A navigation lidar and a camera sit on top of this upright, at the head of a driverless truck's sensor post. 300 a year.
- It stands on an 8 mm floor plate, the datum. A buzzer's 22 mm stem sticks up 12 mm through that plate, inside the upright.
- The sensors' plate lies on its top, 402 mm up, and has a 44 mm cable hole.
- An arm carries it from behind, by a 5 mm back plate welded between the two, with the arm's axis 172 mm up. Cables with network plugs come through the arm and a 44 mm hole in that plate.
- A spotlight's plug leaves to the front at 83 mm, and the camera's 5.5 mm lead at 386 mm, through a bush for a 12 mm hole.
- The lidar ranges to 30 m, so a 100 N knock at the top mustn't tilt it noticeably.
- No cable may run outside where it could snag.

Cables inside and stiffness outside both point to a closed tube. Square tube, 60 x 60 x 3 in S235, is sawn to 402 mm, which leaves only holes to drill. Its 54 mm inside clears the buzzer's stem and lets plugs pass one another.

The rear wall has a 44 mm hole at 172 mm, to match the back plate. In the front wall a 20 mm hole at 83 mm passes the spotlight's small plug, and a 12 mm hole at 386 mm takes the camera lead's bush, with 10 mm of wall left above it.

With its rounded corners, the section's second moment is about 351,000 mm⁴. A 100 N push at the top, about 170 mm above the arm's upper edge, bends the tube by only a few thousandths of a millimetre. Flat sides also make square, simple welds to the plates. It is coated with the post.

The model, in build123d:

```python
"""Upper post."""

from build123d import *

LEAD_HOLE = 12
TUBE = 60
TUBE_WALL = 3
TUBE_R = 6
ARM_Z = 1735
POST_TOP = 1965
WAY = 44
HEAD_Z = (1555, 1772)
COLLAR_T = 8
SPOT_LEAD_Z = 1646
CAMERA_LEAD_Z = 1949
SUB = Mode.SUBTRACT
X = Vector(1, 0, 0)
Y = Vector(0, 1, 0)
ON_BASE = (Align.CENTER, Align.CENTER, Align.MIN)


def rod(d, z0, z1, points=((0, 0),), mode=Mode.ADD, on=Location()):
    """Round bars from z0 to z1 of the frame on, in the part at hand."""
    with Locations(*[on * Pos(x, y, min(z0, z1)) for x, y in points]):
        Cylinder(d / 2, abs(z1 - z0), align=ON_BASE, mode=mode)


def bore(d, z0, z1, points=((0, 0),), on=Location()):
    rod(d, z0, z1, points, SUB, on)


def aim(point, axis, x_dir=None):
    """A place whose z runs along axis."""
    return Location(Plane(origin=point, x_dir=x_dir, z_dir=axis))


def facing(x, u=0, z=0):
    """A place on a wall across the truck: its x is u, its y is up, its z points forward."""
    return aim((x, -u, z), -X, -Y)


def tube_section(w, h):
    with BuildSketch() as section:
        RectangleRounded(w, h, TUBE_R)
        RectangleRounded(w - 2 * TUBE_WALL, h - 2 * TUBE_WALL, TUBE_R - TUBE_WALL, mode=SUB)
    return section.sketch


low = HEAD_Z[0] + COLLAR_T
with BuildPart() as post:
    extrude(tube_section(TUBE, TUBE), POST_TOP - low)
    bore(WAY, -TUBE, 0, on=facing(0, 0, ARM_Z - low))
    bore(20, 0, TUBE, on=facing(0, 0, SPOT_LEAD_Z - low))
    bore(LEAD_HOLE, 0, TUBE, on=facing(0, 0, CAMERA_LEAD_Z - low))

result = post.part
```
